A 7 mm round motor lies on its side in a drone's arm, held in place by rigid saddles and cradles but free to spin in them. This piece stops the can from turning against a reaction of up to 3 mN·m with the rotor blocked. It sits on a flat cover 1.1 mm below the can, in a space 8 mm along the motor and 7.9 mm across, between a cradle and an air vent that must stay open. The can runs hot and vibrates. The line needs 400,000 a year, placed by hand.

Friction is enough, provided something soft keeps pressing as the plastic creeps and the can warms. Silicone sponge stands the heat and keeps its spring. It comes in self-adhesive sheet, so a steel-rule die cuts the pads and a worker sticks them to the cover.

The sheet is 1.6 mm thick. Under the can's lowest line, in the 1.1 mm gap, it is squeezed by a third. The round can presses only a strip 3.6 mm wide and 7 mm long, 25 mm², and squeezes it by a fifth on average, so 3 N takes 0.12 MPa. A medium sponge gives about half of that, and would hold only 2.6 mN·m. The sheet must therefore be an extra-firm grade, which takes about 0.14 MPa to squeeze by a quarter; I estimate that it gives the 3 N. With a friction coefficient of 0.5 at the can's 3.5 mm radius, the hold is 3 × 0.5 × 3.5 = 5 mN·m, above the 3 needed.

The pad measures 7 × 6 mm, which leaves 1 mm of length and 1.9 mm of width for hand placing clear of the vent. The corners are rounded to 0.5 mm.

CAD program (CadQuery, mm):

```python
"""Motor pad."""

import cadquery as cq

MOTOR_PAD = (7, 6, 1.6)


def chip(x, y, height, r):
    return cq.Workplane("XY").rect(x, y).extrude(height).edges("|Z").fillet(r)


result = chip(*MOTOR_PAD, 0.5)
```
